Inside each end cap of a miniature guide carriage sits a guide that forms the inner wall of two ball turns, leads grease to them and locates the cap on the steel block. Taking the centre plane, the mounting face and the block's end as zero, 3 mm balls turn on a 2.6 mm radius about ±10.5 mm, 9 mm down, into return holes at ±13.1 mm; M2.5 screws pass at ±9 mm, 3.5 mm down; grease arrives at 0, 3 mm down, where a plug may reach to 1.6 mm from the steel; and the block offers 1.5 mm holes, 1.2 mm deep, at ±14 mm, 4.6 mm down. A rail channel 16.2 mm wide, open from 5.6 mm downward with 1.5 mm corner radii, must stay free, the carriage allows 32 mm of width, and the balls press with well under 1 N; yearly need is 400,000.

Balls only slide past this piece, so moulded acetal is enough. A plate 2.2 mm thick bridges the channel and carries two half-round arms. Each arm is hollowed to suit a 3.3 mm passage, which gives the ball 0.3 mm of play.

The back is flat against the steel, so the grease way can be an open groove, 0.7 mm wide and 0.8 mm deep, that the block closes. It runs from a 1.5 mm feed hole, round the screws, to both return holes. Between screw hole and channel there is little room, and the groove keeps a wall of about 0.4 mm on each side. Two pins of 1.4 mm, 1 mm long and chamfered, enter the block with 0.1 mm of play. Over a strip 5 mm wide at the centre the plate is 1.6 mm thick, to let the plug in.

The part in build123d (millimetres):

```python
"""Return guide, with x = 0 on the block's end, y = 0 on the centre plane and z counted down from the mounting face."""

from build123d import *

BLOCK_H = 12
CHANNEL_W, ROOF_Z, ROOF_R = 16.2, 5.6, 1.5  # the corners leave the grease duct a wall
BALL_Y = 7.9
BALL_Z = 9
TURN_R = 2.6
PASSAGE_D = 3.3
TURN_Y = BALL_Y + TURN_R
CAP_T, CAP_W, CAP_Z0, CAP_Z1 = 5.8, 31.4, 0.5, 11.9
CAP_TOP_CHAMFER, CAP_LEG_CHAMFER = 1.4, 0.7
GUIDE_T, TAB_Z0, TAB_Z1 = 2.2, 2.2, 6.6
BRIDGE_W = 26.6
BRIDGE_Z0 = 1.4
ARM_Z1 = 11.05
PIN_D, PIN_L, PIN_Y, PIN_Z = 1.5, 1, 14, 4.6
PIN_PLAY = 0.1
FEED_D, DUCT_Y, DUCT_R, DUCT_W, DUCT_DEPTH = 1.5, 11.8, 2.1, 0.7, 0.8  # grease ways
PAD_W, PAD_H = 5, 0.6  # the cap is thicker round the grease port
SCREW_Y = 9
SCREW_Z = 3.5
SCREW_HOLE = 2.7
PORT_Z = 3
UP = (Align.CENTER, Align.MIN)


def pair(y, z):
    return [(-y, z), (y, z)]


def end_outline(channel=True):
    """Outline of the end cap, within which the guide stays."""
    with BuildSketch() as outline:
        with Locations((0, CAP_Z0)):
            Rectangle(CAP_W, CAP_Z1 - CAP_Z0, align=UP)
        chamfer(outline.vertices().group_by(Axis.Y)[0], CAP_TOP_CHAMFER)
        chamfer(outline.vertices().group_by(Axis.Y)[-1], CAP_LEG_CHAMFER)
        if channel:
            with Locations((0, ROOF_Z)):
                RectangleRounded(CHANNEL_W, BLOCK_H, ROOF_R, align=UP, mode=Mode.SUBTRACT)
    return outline.sketch


def turns():
    """The room of the balls where they turn."""
    with BuildPart() as rings:
        with Locations([(0, y, z) for y, z in pair(TURN_Y, BALL_Z)]):
            Torus(TURN_R, PASSAGE_D / 2, rotation=(0, 0, 180))
    return rings.part


def guide_blank(gap=0):
    """Bridge, side tabs and half-round arms of the return guide; with a gap, their nest in the cap."""
    with BuildPart() as blank:
        with BuildSketch(Plane.XY.offset(TAB_Z1 - gap)):
            with Locations((0, -TURN_Y), (0, TURN_Y)):
                Circle(TURN_R + gap)
            split(bisect_by=Plane.YZ)
        extrude(amount=ARM_Z1 - TAB_Z1 + 2 * gap)
        with BuildSketch(Plane.YZ):
            for width, z0 in (BRIDGE_W, BRIDGE_Z0), (CAP_W, TAB_Z0):
                with Locations((0, z0 - gap)):
                    Rectangle(width + 2 * gap, TAB_Z1 - z0 + 2 * gap, align=UP)
        extrude(amount=GUIDE_T)
        with Locations((GUIDE_T, 0, PORT_Z)):
            Box(2 * PAD_H, PAD_W - 2 * gap, BLOCK_H, mode=Mode.SUBTRACT)
    return blank.part


def grease_duct():
    """Groove in the guide's back, from the feed hole between the screws and the channel to both return holes."""
    with BuildPart() as duct:
        with BuildSketch(Plane.YZ):
            with BuildLine():
                y, z = SCREW_Y - DUCT_R, SCREW_Z + DUCT_R
                Polyline((0, PORT_Z), (y, PORT_Z), (y, SCREW_Z))
                RadiusArc((y, SCREW_Z), (SCREW_Y, z), DUCT_R)
                Polyline((SCREW_Y, z), (DUCT_Y, z), (DUCT_Y, BALL_Z - DUCT_W))
                offset(amount=DUCT_W / 2)
            make_face()
            mirror(about=Plane.YZ)
        extrude(amount=DUCT_DEPTH)
    return duct.part


with BuildPart() as guide:
    add(guide_blank())
    with BuildSketch(Plane.YZ):
        add(end_outline())
    extrude(amount=CAP_T, mode=Mode.INTERSECT)
    add(turns(), mode=Mode.SUBTRACT)
    add(grease_duct(), mode=Mode.SUBTRACT)
    with Locations(Plane.YZ.offset(GUIDE_T)):
        with Locations(pair(SCREW_Y, SCREW_Z)):
            Hole(SCREW_HOLE / 2)
        with Locations((0, PORT_Z)):
            Hole(FEED_D / 2)
    with BuildSketch(Plane.YZ):
        with Locations(pair(PIN_Y, PIN_Z)):
            Circle((PIN_D - PIN_PLAY) / 2)
    extrude(amount=-PIN_L)
    chamfer(guide.edges().group_by(Axis.X)[0], 0.2)

result = guide.part
```
